Inside the left arm of a desk figure runs the piece that lets a hand bend the arm and then holds the pose. The datum is the point where it leaves the body's skin, square to it and 37 degrees below level. Inside, it is clamped by a flanged M3 screw 11.5 mm behind the skin and 2.7 mm to one side. Outside, it passes 16 mm of pad and cuff with a 2.4 mm bore, then a 38 mm rubber sleeve, then the barrel of a 3 g steel clip, whose floor has a 4.6 x 2.6 mm slot centred 15.2 mm past the sleeve. The clip's pin is 60 mm and its tip 82 mm beyond the cuff, with 10 g at the tip. At rest the tip hangs 37 mm outward, 70 mm forward and 48 mm below the datum. Fifty a year.

The load at the cuff is 10 g at 82 mm and 3 g at 60 mm, together 0.010 N m. Annealed copper yields to a hand without springing back, and a 2 mm wire starts to yield at about pi x 2³ / 32 x 70 MPa = 0.055 N m, so the pose holds with a factor of five. A 1 mm wire would give way at 0.007.

The body end is an eye of 2.7 mm mean radius, curled through 255 degrees. It leaves a 3.4 mm opening for the M3 screw, and it runs clockwise so that tightening draws it shut. At the hand the wire leaves through the slot in the clip's floor and is folded back 188 degrees outside, so the clip cannot pull off even if the crimp slackens.

The wire comes with its hook part open and its eye end straight, because sleeve, cuff and pad must slide on first. Copper hardens and tires with bending, so this is a wearing part.

CAD program (CadQuery, mm):

```python
"""Left core.

Its origin is the datum on the body's skin. z runs outward along the wire, 37 degrees below level and 13 degrees forward of sideways; x points uphill along the skin.
"""

import math
import cadquery as cq

PAD_H = 4.8
CUFF_L = 11.2
CORE_D = 2
ARM_LEAD, UPPER_ARC, ARM_MID, LOWER_ARC, ARM_TAIL = 1, 7, 4, 20, 6  # along the sleeve: straight, bend, straight, bend, straight
POSE = {1: (86, 54, 115, 12, 121), -1: (-69, 31, -94, 26, 167)}  # turn, bend, turn, bend, twist of the wrist
LOOP_R = 2.7
LOOP_ANGLE = 255
LOOP_IN = 11.5
HOOK_R, HOOK_ANGLE, HOOK_X, HOOK_L = 2, 188, -8.8, 7
WRIST_X = -22


def turned(angle):
    """A turn about z."""
    return cq.Location((0, 0, 0), (0, 0, 1), angle)


def swung(angle, radius):
    """A turn about the y-parallel line at x = -radius."""
    return cq.Location((radius, 0, 0)) * cq.Location((0, 0, 0), (0, 1, 0), angle) * cq.Location((-radius, 0, 0))


def position(place):
    return place.toTuple()[0]


def bent(start, moves):
    """The middle line of a wire that leaves start along z, and the place where it ends. A bend goes toward x."""
    edges, here = [], start
    for word, amount, *radius in moves:
        if word == "TURN":
            here = here * turned(amount)
        elif word == "FEED":
            end = here * cq.Location((0, 0, amount))
            edges.append(cq.Edge.makeLine(position(here), position(end)))
            here = end
        else:
            places = [here * swung(a, radius[0]) for a in (0, amount / 2, amount)]
            edges.append(cq.Edge.makeThreePointArc(*[position(p) for p in places]))
            here = places[-1]
    return edges, here


def arm_moves(side):
    """The arm as it is posed, from the cuff to the end of the sleeve."""
    turn_1, bend_1, turn_2, bend_2, twist = POSE[side]
    return [("FEED", ARM_LEAD), ("TURN", turn_1), ("BEND", bend_1, UPPER_ARC / math.radians(bend_1)), ("FEED", ARM_MID),
            ("TURN", turn_2), ("BEND", bend_2, LOWER_ARC / math.radians(bend_2)), ("FEED", ARM_TAIL), ("TURN", twist)]


CORE_START = cq.Location((0, 0, -LOOP_IN)) * turned(-90) * swung(-LOOP_ANGLE, LOOP_R)


def core_moves(side, inner=0):
    """From the eye, through shoulder and arm, to the hook; inner lengthens it at the eye's end."""
    return [("FEED", inner + LOOP_IN + PAD_H + CUFF_L), *arm_moves(side), ("FEED", HOOK_X - WRIST_X)]


def wire_along(start, moves):
    path = cq.Wire.assembleEdges(bent(start, moves)[0])
    return cq.Workplane(cq.Plane(start)).circle(CORE_D / 2).sweep(path)


def hook_moves(angle=HOOK_ANGLE):
    """The hook, bent so far; what is not bent yet lengthens its leg."""
    return [("TURN", 180), ("BEND", angle, HOOK_R), ("FEED", HOOK_L + math.radians(HOOK_ANGLE - angle) * HOOK_R)]


side = 1

result = wire_along(CORE_START, [("BEND", LOOP_ANGLE, LOOP_R), ("TURN", 90), *core_moves(side), *hook_moves()])
```
